A signal socket sits on the flat pad of a motor's plastic cover, over an opening of 9.2 x 11.4 mm with 1 mm corners, and water must not get in under it. Round the opening the pad has a rebate 1.25 mm wide and 1.15 mm deep; the socket's flat flange closes it from above, drawn down by two small tapping screws, and its 8.9 x 11.1 mm spigot fills the opening. Provide the seal for this rebate, for damp air with oil mist and 60,000 motors a year.

The rebate is narrow for its depth. A round cord tall enough to be squeezed well, 1.5 mm, would not fit its 1.25 mm width. I therefore use a frame of rectangular section, 0.8 mm wide and 1.5 mm high, compression moulded in nitrile rubber.

The flange presses it down to 1.15 mm, a squeeze of 0.35 / 1.5 = 23 %. Rubber keeps its volume, so the section swells to about 0.8 x 1.5 / 1.15 = 1.04 mm. That still fits the rebate, and the two small screws can bring the flange down onto the pad.

The frame measures 9.65 x 11.85 mm inside and 11.25 x 13.45 mm outside. It stands in the middle of the rebate, with 0.22 mm free on each side, and drops in without stretching.

The part in build123d (millimetres):

```python
"""Encoder seal."""

from build123d import *

SOCKET_SEAL = (0.8, 1.5)
REBATE_W = 1.25
WELL = (9.2, 11.4, 1)


def grown(size, by):
    """A rounded rectangle (width, depth, corner), larger all round."""
    return size[0] + 2 * by, size[1] + 2 * by, max(size[2] + by, 0.3)


opening = WELL

inside = grown(opening, (REBATE_W - SOCKET_SEAL[0]) / 2)
with BuildPart() as seal:
    with BuildSketch():
        RectangleRounded(*grown(inside, SOCKET_SEAL[0]))
        RectangleRounded(*inside, mode=Mode.SUBTRACT)
    extrude(amount=SOCKET_SEAL[1])

result = seal.part
```
